- Ends a lift chain on a pallet stacker and sets its length. Four per truck, 1,200 a year.
- Chain: ISO 4347 LH1044, pitch 15.875 mm. Its last link has two packs of plates, each 4.88 mm thick, centred 4.95 mm either side of the middle, with end radius 7.5 mm. The chain pin is 6 mm.
- ISO 4347 asks for an end radius under half a pitch.
- Measured from the chain pin, the nut's seat lies 80 mm away at two places and 150 mm at the other two. The plates there have 17.5 mm holes. Nut and locknut together take 23 mm; a third nut, 8 mm high, locks from the chain's side, starting 47 mm from the pin at the nearest.
- Steady pull: 10.6 kN, repeated at every lift.

One length serves both seats: an M16 shank that ends 220 mm from the pin leaves about 47 mm for adjustment at the deeper seat. The thread starts at 34 mm, before the third nut.

Two 5.3 mm slots take the plate packs and leave three fingers, so the pin shears in four places: 10,600 / (4 x 28.3) = 94 MPa. The slots are 10 mm deep below the pin, which lets the links swing. The end is rounded to 7.5 mm, under half a pitch.

The thinnest round section, the 12.8 mm thread relief, sees 82 MPa. The middle finger beside the pin sees about 116 MPa. Quenched and tempered 42CrMo4 suits such repeated load.

It is turned and threaded from bar, then the end and slots are milled and the pin hole reamed.

The model, in FreeCAD:

```python
"""Chain anchor. Z = 0 is the chain's pin; the two slots take the inner links of an LH1044 leaf chain, so that the pin shears in four places."""

import math
import FreeCAD as App
import Part
from FreeCAD import Vector

SIDES = (-1, 1)
ANCHOR_L, ANCHOR_SHANK, ANCHOR_PIN, ANCHOR_SLOT, ANCHOR_FINGER = 220, 34, 6, 5.3, 4.6
ANCHOR_EYE, ANCHOR_THROAT, ANCHOR_TAPER = 7.5, 10, 20  # ISO 4347 clevis: its end radius is under half a pitch


def section(corners):
    """Half a round piece, as corners (radius, z), to revolve about Z."""
    points = [Vector(r, 0, z) for r, z in corners]
    return Part.Face(Part.makePolygon(points + points[:1]))


def polar(radius, degrees):
    return radius * math.cos(math.radians(degrees)), radius * math.sin(math.radians(degrees))


ANCHOR_RELIEF, ANCHOR_HEAD_D = 5, 26
ANCHOR_TOP = ANCHOR_EYE + 1  # stock above the round end
ANCHOR_PROFILE = [(0, -ANCHOR_L), (6.7, -ANCHOR_L), (8, 1.3 - ANCHOR_L), (8, -ANCHOR_SHANK), (6.4, -ANCHOR_SHANK), (6.4, ANCHOR_RELIEF - ANCHOR_SHANK), (10, ANCHOR_RELIEF - ANCHOR_SHANK)]
ANCHOR_PROFILE += [(ANCHOR_HEAD_D / 2, -26), (ANCHOR_HEAD_D / 2, ANCHOR_TOP), (0, ANCHOR_TOP)]


def anchor_flank(x):
    """The point at this x on the flank that runs into the round end."""
    x0, z0 = polar(ANCHOR_EYE, ANCHOR_TAPER)
    return x, z0 - (abs(x) - x0) / math.tan(math.radians(ANCHOR_TAPER))


part = section(ANCHOR_PROFILE).revolve(Vector(0, 0, 0), Vector(0, 0, 1), 360)

# Flanks and round end, drawn in X and Z
half = [polar(ANCHOR_EYE, ANCHOR_TAPER), anchor_flank(ANCHOR_HEAD_D), (ANCHOR_HEAD_D, -ANCHOR_L - 1)]
corners = half + [(-x, z) for x, z in reversed(half)]
points = [Vector(x, -ANCHOR_HEAD_D, z) for x, z in corners]
flanks = Part.makePolygon(points)
eye = Part.Arc(points[-1], Vector(0, -ANCHOR_HEAD_D, ANCHOR_EYE), points[0]).toShape()
blade = Part.Face(Part.Wire(flanks.Edges + [eye])).extrude(Vector(0, 2 * ANCHOR_HEAD_D, 0))
part = part.common(blade)

for s in SIDES:
    y = s * (ANCHOR_FINGER + ANCHOR_SLOT) / 2
    part = part.cut(Part.makeBox(40, ANCHOR_SLOT, 30, Vector(-20, y - ANCHOR_SLOT / 2, -ANCHOR_THROAT)))

pin_hole = Part.makeCylinder((ANCHOR_PIN + 0.05) / 2, 2 * ANCHOR_HEAD_D, Vector(0, -ANCHOR_HEAD_D, 0), Vector(0, 1, 0))
part = part.cut(pin_hole)

result = part.removeSplitter()
Part.show(result)
```
